A small robot's box-shaped body is closed from below by this floor, which also carries its contents, about 170 g. The teacher takes it off with one screwdriver.

Positions are from the middle of the body's rim, x forward, z up from the floor's inside face.

- Body rim: flange 207 x 103 mm, corners R16, 1.5 mm thick, upper edge rounded and lower edge bevelled by 0.5 mm; inside the wall 201.5 x 97.5 mm, leaning inward by 2°.
- Motor frames stand on the floor at the side walls, x = -60 to -25. They take 3 mm screws from below at x = -57 and -28, y = ±45.
- Motor screw heads, 5.5 mm across, reach y = ±52.6 at z = 6.4, at x = -47.5 on the left and -37.5 on the right.
- Battery cradle at x = -73: 3 mm pins at y = ±8, 3 mm screws at y = ±21.
- Castor bracket: 3 mm pins at x = 50.5, y = ±8.
- M2 screws at x = 50.5 and 77.5, y = ±22.5.
- A plug of 10 x 4.5 mm passes at x = 64.5.
- Wheels begin at y = ±59.
- Five a year; dry rooms.

The load goes through the four screws into the motor frames. The edge then only has to stay shut, and light hooks do that.

Printed flat in PETG, the lid has a 1.2 mm floor and a skirt 1.2 mm thick and 4.2 mm high round the flange. Seven hooks, 12 mm long, reach 0.6 mm over it. Under each hook, a 2.2 mm slot through the floor frees the skirt over 40 mm, so it can spring along its layers. The hooks' undersides slope at 45°: they print without support, and they ride off the flange when the lid is pulled.

A 1 mm lip stands 0.25 mm inside the wall, so a gripping hand can't press the rim out of the hooks. It is left out over 38 mm where each motor frame stands. The skirt drops to 3.2 mm below the motor screw heads, which reach down to 3.6 mm.

A 16 x 6 mm slot passes the plug. The floor ends square at x = 92.5.

The model, in build123d:

```python
"""Lid. Its inside face on z = 0; its underside is flat."""

import math
from build123d import *

AXLE_X = -42.5
EAR_Y = 45  # line of the motor frames' screws
BOARD_X = 64
POST_PITCH_X, POST_PITCH_Y = 27, 45  # the four long screws
BATTERY_X = -73
M3_CLEAR, M2_CLEAR = 3.4, 2.4
PIN_HOLE = 3.5
PIN_PITCH = 16
BOX_H = 65
ROOF_L = 199
ROOF_W = 95
ROOF_CORNER = 12
DRAFT = 2
WALL = 1
FLANGE_OUT, FLANGE_T, FLANGE_R = 4, 1.5, 0.5  # the rim's flange, from the roof's outline
LID_T = 1.2
LID_FRONT = 92.5  # it stops short of the nose
LID_PLAY = 0.25
SKIRT_T, SKIRT_H, SKIRT_LEAD = 1.2, 4.2, 0.6  # with the flange's lead-in, the lid finds its seat from 1.3 aside
SKIRT_NOTCH_L, SKIRT_NOTCH_Z = 18, 3.2  # clears the motor screw's head, behind the wheel
LIP_T, LIP_H, LIP_FRONT, LIP_PLAY, LIP_LEAD = 1, 2.5, 86, 0.25, 0.4  # backs the wall, so that a gripping hand cannot press the rim out of the hooks
LIP_GAP = 38  # where the motor frame stands on the lid
HOOK_L, HOOK_BARB, HOOK_PLAY, HOOK_LAND, HOOK_RAMP = 12, 0.6, 0.1, 0.3, 45  # about 4 N a hook: they only keep the edges shut, and four screws carry the lid
HOOK_SPAN, HOOK_WINDOW, HOOK_PITCH = 40, 2.2, 65  # over this span the skirt is free of the floor and springs
CABLE_SLOT_L, CABLE_SLOT_W = 16, 6  # passes the sensor plug
CRADLE_SCREW_PITCH = 42
WEDGE_FOOT_PITCH = 29  # each motor frame's two feet take the lid screws
SENSOR_LEAD_X = 64.5
SLOPE = math.tan(math.radians(DRAFT))
REAR_POST_X, FRONT_POST_X = BOARD_X - POST_PITCH_X / 2, BOARD_X + POST_PITCH_X / 2
POST_YS = (-POST_PITCH_Y / 2, POST_PITCH_Y / 2)
POSTS = [(x, y) for x in (REAR_POST_X, FRONT_POST_X) for y in POST_YS]
CRADLE_SCREWS = [(0, s * CRADLE_SCREW_PITCH / 2) for s in (-1, 1)]
LID_SCREWS = [(AXLE_X + s * WEDGE_FOOT_PITCH / 2, side * EAR_Y) for side in (-1, 1) for s in (-1, 1)]
PINS = [(0, s * PIN_PITCH / 2) for s in (-1, 1)]
UP = (Align.CENTER, Align.CENTER, Align.MIN)


def outline(grow):
    """The roof's outline, grown all round: length, width, corner radius."""
    return ROOF_L + 2 * grow, ROOF_W + 2 * grow, ROOF_CORNER + grow


def hook_places():
    """On the skirt's inside, x pointing inward: three on each side and one at the rear."""
    length, width, _ = outline(FLANGE_OUT + LID_PLAY)
    return [Location((k * HOOK_PITCH, s * width / 2, 0), (0, 0, -90 * s)) for k in (-1, 0, 1) for s in (-1, 1)] + [Location((-length / 2, 0, 0))]


def hook_ramp():
    """Root and tip of a hook's sloping underside, which lies on the rounded edge of the flange."""
    angle, tip = math.radians(HOOK_RAMP), LID_PLAY + HOOK_BARB
    root = FLANGE_T - FLANGE_R + (FLANGE_R + HOOK_PLAY) / math.cos(angle) - (LID_PLAY + FLANGE_R) * math.tan(angle)
    return (0, root), (tip, root + tip * math.tan(angle))


def hook_windows():
    """The room under each hook, down through the lid's floor."""
    root, tip = hook_ramp()
    with BuildPart() as window:
        with BuildSketch(Plane.XZ):
            Polygon((0, -LID_T), (HOOK_WINDOW, -LID_T), (HOOK_WINDOW, tip[1]), tip, root, align=None)
        extrude(amount=HOOK_SPAN / 2, both=True)
    with BuildPart() as windows:
        with Locations(*hook_places()):
            add(window.part)
    return windows.part


def open_ended(grow, front):
    """The outline with round corners at the rear, cut square at the front."""
    length, width, corner = outline(grow)
    with BuildSketch() as face:
        with Locations((-length / 2, 0)):
            Rectangle(length / 2 + front, width, align=(Align.MIN, Align.CENTER))
        fillet(face.vertices().group_by(Axis.X)[0], corner)
    return face.sketch


skirt, lip = FLANGE_OUT + LID_PLAY, SLOPE * BOX_H - WALL - LIP_PLAY
floor, inside, mouth = open_ended(skirt + SKIRT_T, LID_FRONT), open_ended(skirt, ROOF_L), open_ended(skirt + SKIRT_LEAD, ROOF_L)
lip_out, lip_in = open_ended(lip, LIP_FRONT), open_ended(lip - LIP_T, ROOF_L)
windows = hook_windows()
root, tip = hook_ramp()
with BuildPart() as hook:
    with BuildSketch(Plane.XZ):
        Polygon(root, tip, (tip[0], tip[1] + HOOK_LAND), (-SKIRT_LEAD, SKIRT_H), (-SKIRT_LEAD, root[1]), align=None)
    extrude(amount=HOOK_L / 2, both=True)
with BuildPart() as lips:
    extrude(lip_out, amount=LIP_H, taper=DRAFT)
    chamfer(lips.edges().group_by(Axis.Z)[-1], LIP_LEAD)
    with BuildSketch():
        add(lip_in)
        with Locations((AXLE_X, 0)):
            Rectangle(LIP_GAP, 2 * ROOF_W)
    extrude(amount=LIP_H, mode=Mode.SUBTRACT)
with BuildPart() as lid:
    with BuildSketch(Plane.XY.offset(-LID_T)):
        add(floor)
    extrude(amount=LID_T + SKIRT_H)
    extrude(inside, amount=SKIRT_H, mode=Mode.SUBTRACT)
    with BuildSketch(Plane.XY.offset(SKIRT_H)):
        add(mouth)
    extrude(amount=-SKIRT_LEAD, taper=45, mode=Mode.SUBTRACT)
    with Locations((AXLE_X, 0, SKIRT_NOTCH_Z)):
        Box(SKIRT_NOTCH_L, 2 * ROOF_W, SKIRT_H, align=UP, mode=Mode.SUBTRACT)
    add(lips.part)
    add(windows, mode=Mode.SUBTRACT)
    with Locations(*hook_places()):
        add(hook.part)
    with BuildSketch():
        with Locations(*POSTS):
            Circle(M2_CLEAR / 2)
        with Locations(*LID_SCREWS, *[(BATTERY_X + x, y) for x, y in CRADLE_SCREWS]):
            Circle(M3_CLEAR / 2)
        with Locations((BATTERY_X, 0), (REAR_POST_X, 0)):
            with Locations(*PINS):
                Circle(PIN_HOLE / 2)
        with Locations((SENSOR_LEAD_X, 0)):
            SlotOverall(CABLE_SLOT_L, CABLE_SLOT_W, rotation=90)
    extrude(amount=-LID_T, mode=Mode.SUBTRACT)

result = lid.part
```
